Please design the housing that takes a ball screw's thrust from its bearings to a load cell. Nothing else may carry any of that thrust.

Lengths run forward from the cell's front face. The cell is 88 mm across there, with a 52 mm bore and six M5 threads right through its 8 mm head, on a 75 mm circle. The bearings are a set 62 mm across and 60 mm long, whose front lies at 63 mm; their outer rings are 47.5 mm inside. A clamp ring presses them back with six M6 screws, also on 75 mm, midway between the M5s. It must never bottom on the housing, though the set may be 1 mm short. A 38 mm locknut on the screw has to pass through from the front.

The thrust is 30 kN backward, with peaks of 36 kN, 4,800 times a day. A fixed tube of 90 mm bore surrounds the part. 300 a year.

The housing hangs on the cell alone. At 88 mm outside it is 1 mm clear of the tube, so the cell sees all the thrust.

The bearings' seat is 62 mm with a floor only 3 mm thick. That is enough because the cell's head lies directly behind it, so the floor is squeezed and hardly bent. A spigot, 52 mm across and 3 mm long, centres the housing in the cell. The 48 mm hole lets the locknut through.

It is 61.5 mm long, 1.5 mm short of the bearings' front, so the clamp ring always reaches them first.

The 13 mm wall takes six M6 threads, 15 mm deep, and six holes for M5 x 60 screws between them. Counterbores 8.5 mm deep let those screws use 7 of the cell's 8 mm without coming out behind.

C45, turned and blackened. The seat is bored with the finished rear face against the jaws, which keeps it square to the cell.

CAD program (CadQuery, mm):

```python
"""Bearing holder. Hangs on the load cell, clear of the tube, so that no thrust passes by the gauges."""

import cadquery as cq

EDGE = 0.5
SLIP = 0.02
PITCH = {2: 0.4, 2.5: 0.45, 3: 0.5, 4: 0.7, 5: 0.8, 6: 1, 8: 1.25}
CLEAR = {2: 2.4, 2.5: 2.9, 3: 3.4, 4: 4.5, 5: 5.5, 6: 6.6, 8: 9}
COUNTERBORE = {3: 6, 5: 9, 6: 11, 8: 14}
FLAT_ANGLE = -42
NOTCH_ANGLE = -FLAT_ANGLE
CELL_X, CELL_FOOT_T, CELL_WEB_L, CELL_HEAD_T = -7, 16, 16, 8
CELL_BORE = 52
CELL_L = CELL_FOOT_T + CELL_WEB_L + CELL_HEAD_T
THRUST_D = 62
THRUST_W = 15
THRUST_ROWS = 4
HOLDER_D, HOLDER_CIRCLE, HOLDER_BORE, HOLDER_FLOOR_T, HOLDER_SPIGOT_L, HOLDER_SINK = 88, 75, 48, 3, 3, 8.5
HOLDER_X = CELL_X + CELL_L
THRUST_X = HOLDER_X + HOLDER_FLOOR_T
CLAMP_X = THRUST_X + THRUST_ROWS * THRUST_W
CLAMP_TAP = 15
CLAMP_GAP = 1.5  # the rows may be 1 short in all, and the clamp ring still bears on them and not on the holder
HOLDER_L = CLAMP_X - CLAMP_GAP - HOLDER_X


def bolt_circle(d, count, start=0):
    """Points on the holder's front face, at angles from the top."""
    return cq.Workplane("XY", origin=(0, 0, HOLDER_L)).polarArray(d / 2, 90 - start, 360, count)


def core_drill(m):
    return round(m - PITCH[m] + 0.01, 1)


def tap(m, depth):
    """Blind threads, drilled three pitches deeper."""
    core = core_drill(m)
    drilled = depth + 3 * PITCH[m]
    return (
        cq.Workplane("XZ")
        .polyline([
            (0, 0),
            (m / 2, 0),
            (m / 2, -depth),
            (core / 2, -depth),
            (core / 2, -drilled),
            (0, -drilled - 0.3 * core),
        ])
        .close()
        .revolve(360, (0, 0), (0, 1))
        .val()
    )


spigot = (
    cq.Workplane("XY")
    .circle((CELL_BORE - SLIP) / 2)
    .extrude(-HOLDER_SPIGOT_L)
    .faces("<Z").edges().chamfer(EDGE)
)

holder = (
    cq.Workplane("XY")
    .circle(HOLDER_D / 2)
    .extrude(HOLDER_L)
    .edges("%CIRCLE").chamfer(EDGE)
    .union(spigot)
    .faces(">Z").workplane(origin=(0, 0, HOLDER_L))
    .hole(THRUST_D, HOLDER_L - HOLDER_FLOOR_T)
    .faces(">Z").edges(cq.selectors.RadiusNthSelector(0)).chamfer(EDGE)
    .faces(">Z").workplane(origin=(0, 0, HOLDER_L))
    .hole(HOLDER_BORE)
    .faces(">Z").workplane(origin=(0, 0, HOLDER_L))
    .polarArray(HOLDER_CIRCLE / 2, 90 - (NOTCH_ANGLE + 30), 360, 6)
    .cboreHole(CLEAR[5], COUNTERBORE[5], HOLDER_SINK)
)

clamp_tap = tap(6, CLAMP_TAP)
clamp_screws = bolt_circle(HOLDER_CIRCLE, 6, NOTCH_ANGLE).eachpoint(lambda loc: clamp_tap.moved(loc), True)

result = holder.cut(clamp_screws)
```
